- Datum jaw of an ingot clamp. Origin: the piston rod's axis, seen from outside; x right, z up.
- A cylinder draws it in with 1,750 N through a 13.2 mm neck and an M10 screw with a 20 mm washer.
- It stops on an adjustable M10 screw at x -29, z 0.
- Two 20 mm guide rods stand fixed in its inner face at (-74, 78) and (74, 28). The opposite jaw's rods pass at (74, 78) and (-74, 28).
- Two wear pads, 48 x 80, sit inside at x ±74, z 170, each on M8 screws 48 apart in height.
- The other jaw presses the ingot on the pads with 1,057 N, at worst on one pad.
- The ingot's support is at z 122.7. Stay between z -30 and 235.
- 20 a year, near ingots at 250 °C.

The guide rods decide the thickness. They take 1,057 N at 170 mm, or 90 N m each, so they want deep seats. In 19 mm S235 I bore them 16 mm deep for a press fit, with a 5 mm hole behind each to vent it and drive the rod out.

The plate is 202 mm wide and runs from z -18 to 228. Above the ingot's support it divides into two 56 mm fingers, each with threads for a pad. All 1,057 N on one finger, 47 mm above its root, gives 15 MPa. The upper corners are rounded to 24 mm.

The other jaw's rods pass through 24 mm holes. The piston's neck has a 14 mm hole, so it can find its line before the screw is tightened. An outside recess, 22 mm wide and 8 deep, sinks that screw and leaves 7 mm of metal to the plate's lower edge. The stop screw runs in a through M10 thread. The blank is laser-cut, and both rod seats are bored afterwards.

The part in OpenSCAD (millimetres):

```openscad
// Rear jaw, drawn lying on its inner face at z = 0; y is the brief's z plus 712.

$fn = 96;

T13 = 12.7;
T19 = 19.05;
CHAIN_TOP = 750;
STROKE = 200;
ROD_SEAT = 16;
KNOCK_OUT = 5;
HEAD_TOP = 822;
JAW_W = 202;
JAW_TOP = CHAIN_TOP + STROKE - 10;
JAW_NOTCH = 90;
NOTCH_R = 12;
REAR_JAW_BOTTOM = 694;
FINGER_R = 24;
JAW_POST_X = 74;
PAD_Z = 882;
PAD_SCREWS = 48;
SLIDE_Z = 765;
SLIDE_GRID = [2 * JAW_POST_X, 50];
JAW_ROD_D = 20;
JAW_ROD_HOLE = 24;
CLAMP_Z = 712;
FLOAT_HOLE = 14;
FLOAT_RECESS = [22, 8];
DATUM_AT = [-29, CLAMP_Z];
eps = 0.01;

function grid(dx, dy, nx, ny, at = [0, 0]) =
    [for (i = [0 : nx - 1], j = [0 : ny - 1])
        at + [dx * (i - (nx - 1) / 2), dy * (j - (ny - 1) / 2)]];

module holes(d, places) {
    for (p = places) translate(p) circle(d = d);
}

// Bored seats in a plate's lower face, each with a hole that vents it and takes a drift.
module rod_seats(d, places) {
    for (p = places) translate([p[0], p[1], -eps]) {
        cylinder(d = d, h = ROD_SEAT + eps);
        cylinder(d = KNOCK_OUT, h = T19 + 2 * eps);
    }
}

module outline() {
    body_h = HEAD_TOP + T13 - REAR_JAW_BOTTOM;

    // Round the inner corners at the foot of the notch
    offset(r = -NOTCH_R) offset(delta = NOTCH_R) {
        translate([-JAW_W / 2, REAR_JAW_BOTTOM]) square([JAW_W, body_h]);

        // Fingers
        for (s = [0, 1]) mirror([s, 0]) hull() {
            translate([JAW_NOTCH / 2, REAR_JAW_BOTTOM])
                square([(JAW_W - JAW_NOTCH) / 2, body_h]);
            for (x = [JAW_NOTCH / 2 + FINGER_R, JAW_W / 2 - FINGER_R])
                translate([x, JAW_TOP - FINGER_R]) circle(r = FINGER_R);
        }
    }
}

dx = SLIDE_GRID[0] / 2;
dz = SLIDE_GRID[1] / 2;

difference() {
    linear_extrude(T19) difference() {
        outline();
        holes(JAW_ROD_HOLE, [for (s = [-1, 1]) [s * dx, SLIDE_Z + s * dz]]);
        holes(FLOAT_HOLE, [[0, CLAMP_Z]]);
        holes(8, grid(2 * JAW_POST_X, PAD_SCREWS, 2, 2, [0, PAD_Z]));  // M8
        holes(10, [DATUM_AT]);  // M10
    }
    rod_seats(JAW_ROD_D, [for (s = [-1, 1]) [-s * dx, SLIDE_Z + s * dz]]);
    translate([0, CLAMP_Z, T19 - FLOAT_RECESS[1]])
        cylinder(d = FLOAT_RECESS[0], h = FLOAT_RECESS[1] + eps);
}
```
